Rotor vibration upsets a quadcopter's gyro, so its circuit boards stand on a floating carrier. Design the carrier, of which 150 are needed a year.

From the centre of the stack, in mm:
- Feet: four silicone grommets at (±20, ±27), 8.5 across, with a neck of 6 and a groove for 1.6 sheet. They hold the carrier's underside 2.5 above the floor.
- Boards: M3 screws on a 30.5 square, put in from below, with heads 5.7 across and 1.65 high. Some aircraft get smaller boards on a 20 square, M2.
- The boards weigh under 0.1 kg, with accelerations up to 75 m/s².
- Neighbouring units begin more than 50 ahead of and behind the centre.
- The boards have live parts on their undersides.

The grommets' groove settles the thickness at 1.6 mm, and the live parts above ask for an insulator. Phenolic laminate gives both and is routed flat in one set-up. The load is small: 0.1 kg × 75 m/s² is 7.5 N over four feet.

A 42 mm square carries the boards. Two crossed bars, 11 mm wide with round ends, run out from it to the feet and leave 2.5 mm of sheet round each 6 mm grommet hole. The inside corners where they leave the square are rounded to 2.2 mm, both for the cutter and against cracking.

The 30.5 mm square gets 3.2 mm holes and the 20 mm square 2.2 mm holes, so either size of board fits. A 14 mm window in the middle saves mass where nothing is fastened. The carrier stays well inside the 50 mm limits fore and aft, with room to move on its grommets.

The model, in build123d:

```python
"""Stack tray."""

from build123d import *

M3_HOLE, M2_HOLE = 3.2, 2.2
CORNER_R = 1.1  # a little over the radius of the 2 mm burr; the inside corners here get twice this
STACK_SQUARE = 30.5
SMALL_SQUARE = 20
TRAY_T = 1.6
TRAY_FEET, TRAY_SIZE, TRAY_EAR, TRAY_WINDOW = (20, 27), 42, 11, 14
TRAY_GROMMET_NECK = 6
SIDES = (1, -1)


def square(side, y=0):
    return [(i * side / 2, y + j * side / 2) for i in SIDES for j in SIDES]


TRAY_SCREWS = [(i * TRAY_FEET[0], j * TRAY_FEET[1]) for i in SIDES for j in SIDES]

# Floats on four silicone grommets and carries the boards
with BuildPart() as tray:
    with BuildSketch() as deck:
        Rectangle(TRAY_SIZE, TRAY_SIZE)
        for s in SIDES:
            SlotCenterPoint((0, 0), (s * TRAY_FEET[0], TRAY_FEET[1]), TRAY_EAR)
        fillet([v for v in deck.vertices() if max(abs(v.X), abs(v.Y)) < TRAY_SIZE / 2 + 0.01], 2 * CORNER_R)
        RectangleRounded(TRAY_WINDOW, TRAY_WINDOW, 2 * CORNER_R, mode=Mode.SUBTRACT)
    extrude(amount=TRAY_T)
    with Locations(*TRAY_SCREWS):
        Hole(TRAY_GROMMET_NECK / 2)
    with Locations(*square(STACK_SQUARE)):
        Hole(M3_HOLE / 2)
    with Locations(*square(SMALL_SQUARE)):
        Hole(M2_HOLE / 2)

result = tray.part
```
